This plate is the backbone of a small four-wheel robot; everything else bolts to it. Datum: its centre, x lengthwise with the front at -x, y across.

- Four drive mounts below, centred at (±101, ±98.5), each with M4 holes on 30 x 24 mm. They should fit either way round.
- Four M4 posts above at (±40, ±40), carrying 49 N in all.
- Driver board on M3 spacers at (±41, 52) and (±41, 104). Its motor plugs enter from below along y = 55.5, over x = ±22.
- Battery 56 x 68 mm, centred at (-78, 26), held by a 20 mm strap at y = 22.
- Controllers on 49 x 58 and 56 x 81 mm holes, centred.
- Wheels at (±101, ±149), each pushing up with 17.7 N, or two diagonal ones with 35 N each on an uneven floor. Their inner faces are at y = ±130.8, level with the plate.
- Dry indoor use; 2,000 a year.

The wheels stand outside their mounts, so the plate works in bending. At the line of the posts two wheels give 35 N x 109 mm = 3.8 N m. About 160 mm of metal is left there between the openings, so 2 mm sheet sees 36 MPa. If one wheel carries its whole side, half the section does most of the work at about twice that, still low for 5052-H32.

With this many openings, no bends and 2,000 a year, laser cutting beats a die. Black anodising protects the surface.

The outline has four round lobes that carry the drive mounts, with a 220 mm waist between them. Over the lobes it is 250 mm wide, which leaves 5.8 mm to each wheel.

Each mount gets four short diagonal slots in place of round holes. Their ends lie on 30 x 24 and on 24 x 30, so the mount fits either way. A 52 x 13 mm slot lets the motor plugs through, and two 24 x 3 mm slots take the strap. The rows of chevrons point to the front.

The model, in build123d:

```python
"""Lower deck."""

import math
from build123d import *

WHEEL_X = 101
DECK_T = 2
QUADRANTS = [(-1, -1), (1, -1), (1, 1), (-1, 1)]
DECK_L, DECK_WAIST, DECK_W = 260, 220, 250
LOBE_R = 28
LOBE_X, LOBE_Y = DECK_L / 2 - LOBE_R, DECK_W / 2 - LOBE_R
END_X = 118  # middle of a hollow end
M3_CLEAR, M4_CLEAR = 3.4, 4.4
SLOT_W = 4
SIDE_SLOT_Y, SIDE_SLOT_L = 96, 117
END_SLOT_X, END_SLOT_L = 97.5, 122
CABLE_HOLE_D, CABLE_HOLE_X = 12, 76
WINDOW_L, WINDOW_W, WINDOW_Y = 14, 8.5, 75
POST_XY = 40
BOARD_HOLE_D = 3
BOARD_PATTERNS = [(49, 58), (56, 81)]  # Raspberry Pi, and a larger controller
BOARD_HOLES = [(-33.5, 25), (-44.5, 24.5), (-33.5, 9.5), (-40.5, 9), (-36, 0.5), (-39.5, -11), (-41, -18), (-16, 1), (10.5, -2.5), (12, -23), (27.5, -10.5), (11, 25), (31.5, 25)]
CLUSTER = (WHEEL_X, 98.5)  # middle of a corner's holes, and of the bracket's screws
SMALL_D = 3.5
RIM_HOLES = [(63.5, 110), (116.5, 73), (86, 73)]
LOWER_HOLES = [(99, 113.5), (99, 84), (75, 113.5), (75, 84), (86, 97), (116.5, 97), CLUSTER]
CLUSTER_SQUARE, CLUSTER_SLOT_L = 15, 6
CHEVRON_X, CHEVRON_Y, CHEVRON_PITCH = (-93.5, 47), 38.5, 12
CHEVRON_ARM, CHEVRON_W, CHEVRON_TAIL = 16, 3.2, 19
BRACKET_SCREWS = (30, 24)
PCB_Y = 78
PCB_SCREWS = (82, 52)
MOTOR_SOCKET_Y, PLUG_WINDOW = -22.5, (52, 13)  # the motors plug in from below, through the deck
PACK = (56, 68, 19)
PACK_AT = (-78, 26)
STRAP_Y = 22
STRAP_SLOT = (24, 3)


def four(*points):
    """Each point in all four quadrants."""
    return [(sx * x, sy * y) for x, y in points for sx, sy in QUADRANTS]


def around(middle, size):
    """The corners of a rectangle."""
    return [(middle[0] + x, middle[1] + y) for x, y in four((size[0] / 2, size[1] / 2))]


POSTS = four((POST_XY, POST_XY))
SPACERS = around((0, PCB_Y), PCB_SCREWS)


def touch(along, across, middle):
    """Where an edge through (0, middle) runs tangent into the lobe about (along, across)."""
    rise = middle - across
    radius = (along ** 2 + rise ** 2 - LOBE_R ** 2) / (2 * (LOBE_R - rise))
    share = LOBE_R / (LOBE_R + radius)
    return along * (1 - share), across + (rise + radius) * share


def deck_blank(front_x):
    """Four round lobes and the arcs between them, with the long slots, cable holes, windows, post holes, rim holes and controller patterns."""
    side = touch(LOBE_X, LOBE_Y, DECK_WAIST / 2)
    with BuildSketch() as blank:
        with BuildLine():
            for s, middle in ((1, END_X), (-1, front_x)):
                y, x = touch(LOBE_Y, LOBE_X, middle)
                ThreePointArc((s * x, -y), (s * middle, 0), (s * x, y))
                ThreePointArc((-side[0], s * side[1]), (0, s * DECK_WAIST / 2), (side[0], s * side[1]))
                for t in (1, -1):
                    RadiusArc((s * x, t * y), (s * side[0], t * side[1]), -s * t * LOBE_R)
        make_face()
        with Locations((0, SIDE_SLOT_Y), (0, -SIDE_SLOT_Y)):
            SlotOverall(SIDE_SLOT_L, SLOT_W, mode=Mode.SUBTRACT)
        with Locations((END_SLOT_X, 0), (-END_SLOT_X, 0)):
            SlotOverall(END_SLOT_L, SLOT_W, rotation=90, mode=Mode.SUBTRACT)
        with Locations((0, 0), (CABLE_HOLE_X, 0), (-CABLE_HOLE_X, 0)):
            Circle(CABLE_HOLE_D / 2, mode=Mode.SUBTRACT)
        with Locations((0, WINDOW_Y), (0, -WINDOW_Y)):
            Rectangle(WINDOW_L, WINDOW_W, mode=Mode.SUBTRACT)
        with Locations(*POSTS):
            Circle(M4_CLEAR / 2, mode=Mode.SUBTRACT)
        with Locations(*four(*RIM_HOLES)):
            Circle(SLOT_W / 2, mode=Mode.SUBTRACT)
        with Locations(*[p for size in BOARD_PATTERNS for p in around((0, 0), size)]):
            Circle(BOARD_HOLE_D / 2, mode=Mode.SUBTRACT)
    return blank.sketch


def row_of_chevrons():
    arm, step = CHEVRON_ARM / math.sqrt(2), CHEVRON_W / math.sqrt(2)
    with BuildSketch() as row:
        with Locations(*[(k * CHEVRON_PITCH, 0) for k in range(3)]):
            Polygon((0, 0), (arm, -arm), (arm + step, step - arm), (2 * step, 0), (arm + step, arm - step), (arm, arm), align=None)
        with Locations((2 * CHEVRON_PITCH + step, 0)):
            Rectangle(CHEVRON_TAIL - step, CHEVRON_W, align=(Align.MIN, Align.CENTER))
    return row.sketch


blank, chevrons = deck_blank(END_X), row_of_chevrons()
middles, half = four(CLUSTER), CLUSTER_SQUARE / 2
with BuildPart() as deck:
    with BuildSketch():
        add(blank)
        with Locations(*[(x, s * CHEVRON_Y) for x in CHEVRON_X for s in (1, -1)]):
            add(chevrons, mode=Mode.SUBTRACT)
        with Locations(*four(*LOWER_HOLES)):
            Circle(SLOT_W / 2, mode=Mode.SUBTRACT)
        with Locations(*middles):
            with Locations((half, half), (-half, -half)):
                Circle(M4_CLEAR / 2, mode=Mode.SUBTRACT)
            with Locations((half, -half), (-half, half)):
                SlotOverall(CLUSTER_SLOT_L, SMALL_D, rotation=45, mode=Mode.SUBTRACT)
            a, b = (size / 2 for size in BRACKET_SCREWS)
            with Locations(*[Location((sx * (a + b) / 2, sy * (a + b) / 2), -45 * sx * sy) for sx, sy in QUADRANTS]):
                SlotCenterToCenter(math.sqrt(2) * (a - b), M4_CLEAR, mode=Mode.SUBTRACT)  # takes a bracket either way round
        with Locations(*[(x, -y) for x, y in BOARD_HOLES]):
            Circle(BOARD_HOLE_D / 2, mode=Mode.SUBTRACT)
        with Locations(*SPACERS):
            Circle(M3_CLEAR / 2, mode=Mode.SUBTRACT)
        with Locations((0, PCB_Y + MOTOR_SOCKET_Y)):
            SlotOverall(*PLUG_WINDOW, mode=Mode.SUBTRACT)
        with Locations((PACK_AT[0], STRAP_Y)), GridLocations(PACK[0] + STRAP_SLOT[1], 0, 2, 1):
            SlotOverall(*STRAP_SLOT, rotation=90, mode=Mode.SUBTRACT)
    extrude(amount=DECK_T)

result = deck.part
```
